We need the upright that joins the two rings of a toy robot's stand. Two are used per stand, so 200,000 a year.

Measure z up from the table and x from the upright's middle. The base ring's top face is at z 5, with sockets at x ±31. The top ring's underside is at z 49, with sockets at x ±26. Every socket is 3.8 mm across and 3.8 mm deep, with four crush ribs that leave 3.54 mm between them.

The robot weighs about 180 g and rests right above the top sockets, so each upright carries 0.9 N plus the knocks of a child plugging the stand together. The robot's gearbox hangs beside the upright and comes within 10 mm of its plane. Indoor use.

Everything lies in one plane, because the four sockets do. That lets a plain two-part mould open along the middle of every rod, with no slides, which suits ABS at 200,000 a year.

Two 3.8 mm legs run straight from socket to socket, so the weight goes down them with hardly any bending: 0.45 N on 11 mm² is nothing. The section is set by handling and mould filling. A small hoop in the middle and four 3.6 mm braces tie the legs together and hold the pegs at their spacing.

Each leg ends in a 5 mm bead, 1.2 mm thick, whose flat face sits on the ring and sets the height. The pegs are 3.6 mm across, 0.06 mm over the crush ribs, so they grip without glue. They are 3.6 mm long, which leaves 0.2 mm at the socket's floor, and their tips are chamfered to find the hole.

The model, in FreeCAD:

```python
"""Stand frame."""

import FreeCAD as App
import Part
from FreeCAD import Vector

LEAD_IN = 0.3
STAND_H = 54
FOOT_X = 31
HEAD_X = 26
FRAME_ROD = 3.8
BRACE_ROD = 3.6
NODE_H = 5
NODE_PEG_D, NODE_PEG_L = 3.6, 3.6
BEAD_D, BEAD_H = 5, 1.2
HOOP_R, HOOP_Z = 5, 28.5
BRACE_LOW, BRACE_HIGH = 8.5, 45.5


def rod(start, end, d):
    """A round rod between two points."""
    way = end - start
    return Part.makeCylinder(d / 2, way.Length, start, way)


def bead(x, z):
    """A rounded bead centred at x, z."""
    disc = Part.makeCylinder(BEAD_D / 2, BEAD_H, Vector(x, 0, z - BEAD_H / 2))
    rims = [e for e in disc.Edges if isinstance(e.Curve, Part.Circle)]
    return disc.makeFillet(0.4, rims)


def peg(x, d, root, tip):
    """Straight peg along z, with a chamfered tip."""
    way = Vector(0, 0, 1 if tip > root else -1)
    straight = abs(tip - root) - LEAD_IN
    start = Vector(x, 0, root)
    shoulder = start + way * straight
    return [
        Part.makeCylinder(d / 2, straight, start, way),
        Part.makeCone(d / 2, d / 2 - LEAD_IN, LEAD_IN, shoulder, way),
    ]


low, high = NODE_H + BEAD_H / 2, STAND_H - NODE_H - BEAD_H / 2
centre = Vector(0, 0, HOOP_Z)
hoop = Part.makeTorus(HOOP_R, FRAME_ROD / 2, centre, Vector(0, 1, 0))

parts = []
for side in (1, -1):
    parts.append(rod(Vector(side * FOOT_X, 0, low), Vector(side * HEAD_X, 0, high), FRAME_ROD))
    for z in (BRACE_LOW, BRACE_HIGH):
        end = Vector(side * (FOOT_X + (HEAD_X - FOOT_X) * (z - low) / (high - low)), 0, z)
        start = centre + (end - centre).normalize() * HOOP_R
        parts.append(rod(start, end, BRACE_ROD))
    parts.append(bead(side * FOOT_X, low))
    parts.append(bead(side * HEAD_X, high))
    parts += peg(side * FOOT_X, NODE_PEG_D, NODE_H, NODE_H - NODE_PEG_L)
    parts += peg(side * HEAD_X, NODE_PEG_D, STAND_H - NODE_H, STAND_H - NODE_H + NODE_PEG_L)

result = hoop.multiFuse(parts).removeSplitter()
Part.show(result)
```
